Design the shaft that joins gear wheel and propeller in a toy quadcopter's rotor. Heights run up from the foot of the wheel's hub.

- Wheel: plastic, bore 2.0, from 0 to 2.7; it must not slip.
- Two bronze bushes, bore 2.0, at 2.9 to 4.9 and 20.6 to 22.6.
- Propeller: bore 2.0 from 22.9 to its blind end at 29.5, with a flat 0.715 off the axis over the last 4.7. An M1.2 screw enters square to that flat at 26.6; its tip goes 0.6 past the axis.
- Below, a fixed pip at −0.8 on which the rotor rests; at mid-play 0.2 must be free above it.

Full throttle means 5 mN·m at 5,500 rpm and 0.5 N of lift, which pulls the shaft up against the wheel. A jammed propeller brings 8.7 mN·m. Grass may be damp. We need 400,000 a year.

At 400,000 a year, a shaft with a head is quickest headed from wire. The running length is then ground to 1.97 mm, which leaves 0.03 in the bushes. Stainless 304 stands damp grass.

The head is 3.2 mm across and 0.6 thick. It sits under the wheel's hub, so lift goes through the head and the press fit has only torque to hold. A knurl of 2.08 mm, 2.4 long, bites into the 2.0 bore; a jam puts about 8.7 N on it at 1 mm radius. The head ends at −0.6, 0.2 above the pip.

The shaft is 29.5 mm long, so the propeller's blind bore stops on its end and the screw's holes meet. A flat 0.7 mm off the axis, over the last 6 mm, turns the propeller to the right angle. The M1.2 thread runs through from that flat, with a small countersink that leads the screw in.

The part in OpenSCAD (millimetres):

```openscad
// Rotor shaft. Headed, knurled under the head, ground with a flat, and tapped across for the propeller's screw.

$fn = 96;
eps = 0.01;

GEAR_HUB_Z = -6.5;
BUSH_L = 2;
BUSHES_Z = [-3.6, 14.1];
HUB_PLAY = 0.3;
SHAFT_D = 1.97;
SHAFT_L = 29.5;
SHAFT_HEAD_D = 3.2;
SHAFT_HEAD_H = 0.6;
KNURL_D = 2.08;
KNURL_L = 2.4;
SHAFT_CHAMFER = 0.2;
HEAD_FILLET = 0.2;
FLAT_V = 0.7;  // the flat that clocks the propeller: from the axis,
FLAT_L = 6;    // and from the shaft's end
PROP_Z = BUSHES_Z[1] + BUSH_L + HUB_PLAY;
PROP_SCREW_D = 1.2;
PROP_SCREW_Z = 3.7;
PROP_SCREW_SINK_D = 1.4;

module blank() {
    rotate_extrude()
        polygon(concat(
            [[0, -SHAFT_HEAD_H]],
            [for (i = [0 : 12])
                let (a = -90 + i * 90 / 12)
                [SHAFT_HEAD_D / 2 - HEAD_FILLET + HEAD_FILLET * cos(a),
                 -SHAFT_HEAD_H + HEAD_FILLET + HEAD_FILLET * sin(a)]],
            [
                [SHAFT_HEAD_D / 2, 0],
                [KNURL_D / 2, 0],
                [KNURL_D / 2, KNURL_L],
                [SHAFT_D / 2, KNURL_L],
                [SHAFT_D / 2, SHAFT_L - SHAFT_CHAMFER],
                [SHAFT_D / 2 - SHAFT_CHAMFER, SHAFT_L],
                [0, SHAFT_L]
            ]
        ));
}

// Countersunk at 90 degrees, down from z = 0
module screw_hole() {
    translate([0, 0, -SHAFT_D])
        cylinder(d = PROP_SCREW_D, h = SHAFT_D + eps);
    translate([0, 0, -PROP_SCREW_SINK_D / 2])
        cylinder(r1 = 0, r2 = PROP_SCREW_SINK_D / 2 + eps, h = PROP_SCREW_SINK_D / 2 + eps);
}

difference() {
    blank();
    translate([-SHAFT_D / 2, -FLAT_V - SHAFT_D, SHAFT_L - FLAT_L])
        cube([SHAFT_D, SHAFT_D, FLAT_L + eps]);
    translate([0, -FLAT_V, PROP_Z + PROP_SCREW_Z - GEAR_HUB_Z])
        rotate([90, 0, 0])
            screw_hole();
}
```
